Fix a folding propeller's hub to a plain motor shaft, with no flat, key or thread on the shaft. Measure from the shaft's end, aft positive, in mm.

- Shaft: 5 across; the motor's face lies at −23.
- Backplate: begins at −11 with a conical bore, 11.2 across, which narrows to 8.2 at −3.5 and then runs straight.
- Yoke: from 1 to 10, bore 8.1.
- Washer to 11.6, then a standard M8 nut to 18.4, tightened with 6 N m.
- Spinner: seats on this part's rear end at 23, held by an M3 screw that enters 6.5.
- Torque to pass: 0.68 N m, at up to 9,000 rpm.
- It must come off the shaft again for service, and run true.
- Outdoor use, 1,000 a year.

Since the shaft is plain, friction must carry the torque. The nut draws a slit cone into the backplate, and the cone closes on the shaft. At 6 N m an M8 nut pulls with about 3.7 kN. With friction of 0.15 to 0.2, the grip is good for at least 3.3 N m, more than four times the need.

The part is turned from aluminium 7075-T6, so that cone, bore and thread share an axis. The cone falls from 12 to 8 mm over 10 mm, which matches the backplate. The 5 mm bore is 16 mm deep and takes 14 mm of shaft. One 0.8 mm slit, 14 mm long, splits the front into two jaws.

A relief groove of 6.2 mm ends the M8 thread inside the washer, so the nut can seat fully. The pull stresses the slit stem, the weakest section, to 3,700 N / 28 mm² = 132 MPa, far below what this alloy stands. The rear end has an M3 thread 8 mm deep for the spinner.

CAD program (FreeCAD, mm):

```python
"""Collet. z runs aft along the shaft, whose end, the brief's datum, lies at z = 76."""

import math
import FreeCAD as App
import Part
from FreeCAD import Vector

MOUTH = 0.4
SHAFT_D = 5
COLLET_FROM, CONE_L, CONE_D, STEM_D, COLLET_TO, COLLET_BORE, SLIT, SLIT_L = 62, 11, 12, 8, 99, 16, 0.8, 14
YOKE_Z = 77
YOKE_T = 9


def drilled(d, depth, mouth=0):
    """A drilled hole with its point and its lead-in, along z from 0."""
    lead_in = [(d / 2 + mouth + 1, -1), (d / 2, mouth)] if mouth else [(d / 2, -1)]
    return turned([(0, -1), *lead_in, (d / 2, depth), (0, depth + d / 2 * math.tan(math.radians(31)))])


def turned(points):
    """A solid of revolution about z, from (radius, height) points."""
    profile = [Vector(0, r, z) for r, z in points]
    face = Part.Face(Part.makePolygon(profile + profile[:1]))
    return face.revolve(Vector(0, 0, 0), Vector(0, 0, 1), 360)


RELIEF_Z, RELIEF_W, RELIEF_D = YOKE_Z + YOKE_T - 2, 2.5, 6.2
COLLET_SIDE = [(CONE_D / 2, COLLET_FROM), (CONE_D / 2, COLLET_FROM + 1), (STEM_D / 2, COLLET_FROM + CONE_L), (STEM_D / 2, RELIEF_Z),
               (RELIEF_D / 2, RELIEF_Z), (RELIEF_D / 2, RELIEF_Z + RELIEF_W), (STEM_D / 2, RELIEF_Z + RELIEF_W), (STEM_D / 2, COLLET_TO - 0.8), (STEM_D / 2 - 0.8, COLLET_TO)]
SPINNER_THREAD = 8
SPINNER_DRILL = 10


def make_collet():
    """The M8 nut draws its slit cone into the backplate, and so shuts it on the 5 mm motor shaft.
    The nut runs free until it seats; from there the cone holds the collet, and the yoke is held against the spanner's 6 N m."""
    collet = turned([(0, COLLET_FROM), *COLLET_SIDE, (0, COLLET_TO)])

    bore = drilled(SHAFT_D, COLLET_BORE, MOUTH)
    bore.translate(Vector(0, 0, COLLET_FROM))
    collet = collet.cut(bore)

    drill = drilled(2.5, SPINNER_DRILL)
    drill.rotate(Vector(0, 0, 0), Vector(1, 0, 0), 180)
    drill.translate(Vector(0, 0, COLLET_TO))
    collet = collet.cut(drill)

    thread = Part.makeCylinder(3 / 2, SPINNER_THREAD, Vector(0, 0, COLLET_TO - SPINNER_THREAD))
    collet = collet.cut(thread)

    slit = Part.makeBox(SLIT, 2 * CONE_D, 2 * SLIT_L, Vector(-SLIT / 2, -CONE_D, COLLET_FROM - SLIT_L))
    return collet.cut(slit)


result = make_collet()
Part.show(result)
```
